A fogging robot carries its 16 kg of liquid in a tank that stands in a shallow drip tray on the tower's floor. When the robot runs into something, the tray and the full tank want to slide forward. This part stops them.
- Floor: steel plate, 2.66 mm, part of a welded frame that is painted as a whole.
- Tray: 292 mm wide and 22 mm high, widest at its upper edge. It is set in from above and behind, and needs 0.5 mm of play.
- Two frame legs stand at the sides, 340 mm apart.
- Load: about 600 N forward, for a moment, at the tray's upper edge.
- Disinfectant may drip on it.
- 200 a year.

A simple angle does this: 2.66 mm steel, laser cut and folded once, welded to the floor and powder coated with the frame. It is the same steel as the floor, so it welds without trouble.

The upright is 24 mm high, because the tray touches first at its upper edge, 22 mm up. It is 120 mm long, which spreads the push over the middle of a soft tray and stays well clear of the legs. At the root, 600 × 22 mm on 120 × 2.66²/6 = 142 mm³ gives 93 MPa, under half of the steel's yield.

The foot is 26 mm deep and points forward, away from the tray. A push then presses its toe onto the floor, and the tray's own place stays flat.

The model, in build123d:

```python
"""Tank stop. Ahead of the drip tray, as the floor's rim is behind it; it holds the full tank when the robot runs into something"""

import math
from build123d import *

PLATE, PLATE_R = 2.66, 2.66  # 12 gauge steel
SEAM = 0.6
TANK_STOP = (120, 26, 24)


def tan(degrees):
    return math.tan(math.radians(degrees))


def folded(panels, outward, t, r, edge_break=0):
    """Sheet metal. Panels are corner points on the show face; the first faces outward, and each later one starts with
    the edge on which it hangs. That edge becomes a bend of inside radius r; other shared edges become corner seams.
    With edge_break, the whole outline is chamfered on both faces."""
    loops = [[Vector(p) for p in panel] for panel in panels]
    sides = lambda loop: list(zip(loop, loop[1:] + loop[:1]))
    normal = lambda loop: sum((a.cross(b) for a, b in sides(loop)), Vector()).normalized()
    find = lambda a, b, count: next(((i, j) for i in range(count) for j, (p, q) in enumerate(sides(loops[i])) if (p - a).length + (q - b).length < 1e-4), None)
    if normal(loops[0]).dot(Vector(outward)) < 0:
        loops[0].reverse()
    for k, loop in enumerate(loops[1:], 1):
        if not find(loop[1], loop[0], k):
            loops[k] = [loop[1], loop[0], *loop[:1:-1]]
    normals, flats, bends = [normal(loop) for loop in loops], [], []
    for k, loop in enumerate(loops):
        backs, ways = [], [(b - a).normalized() for a, b in sides(loop)]
        for j, (a, b) in enumerate(sides(loop)):
            i, edge = find(b, a, len(loops)) or (k, j)
            angle, convex = normals[k].get_angle(normals[i]), normals[k].cross(normals[i]).dot(b - a) > 0
            hangs = j == 0 and i < k
            backs.append(0 if i == k else (r + t * convex) * tan(angle / 2) if hangs or edge == 0 and k < i else t * tan(angle / 2) + SEAM / 3)
            if hangs:
                bends.append((k, i, edge, angle, convex))
        flats.append([p + (ways[j] * backs[j - 1] - ways[j - 1] * backs[j]) / ways[j - 1].cross(ways[j]).dot(normals[k]) for j, p in enumerate(loop)])
    solids = [Solid.extrude(Face(Wire.make_polygon(flat)), -n * t) for flat, n in zip(flats, normals)]
    if edge_break:
        bent = {side for k, i, edge, *_ in bends for side in ((k, 0), (i, edge))}
        for k, flat in enumerate(flats):
            free = [(a + b) / 2 - normals[k] * depth for j, (a, b) in enumerate(sides(flat)) if (k, j) not in bent for depth in (0, t)]
            solids[k] = solids[k].chamfer(edge_break, None, [e for e in solids[k].edges() if any((e.center() - p).length < 1e-4 for p in free)])
    for k, i, edge, angle, convex in bends:
        (a, b), (c, d), n = sides(flats[k])[0], sides(flats[i])[edge], normals[k]
        way = (b - a).normalized()
        a, b = a + way * max(0, (d - a).dot(way)), b + way * min(0, (c - b).dot(way))
        axis = Axis(a - n * (r + t), way) if convex else Axis(a + n * r, -way)
        section = Face(Wire.make_polygon([a, b, b - n * t, a - n * t]))
        solids.append(Solid.revolve(section.chamfer_2d(edge_break, edge_break, section.vertices()) if edge_break else section, angle, axis))
    return solids[0].fuse(*solids[1:]).clean()


def strip(width, points):
    """Panels of a strip along x that is bent at (y, z) points; the first two points bound its first panel."""
    return [[(-width / 2, *a), (width / 2, *a), (width / 2, *b), (-width / 2, *b)] for a, b in zip(points, points[1:])]


with BuildPart() as part:
    add(folded(strip(TANK_STOP[0], [(TANK_STOP[1], 0), (0, 0), (0, TANK_STOP[2])]), (0, 0, -1), PLATE, PLATE_R))

result = part.part
```
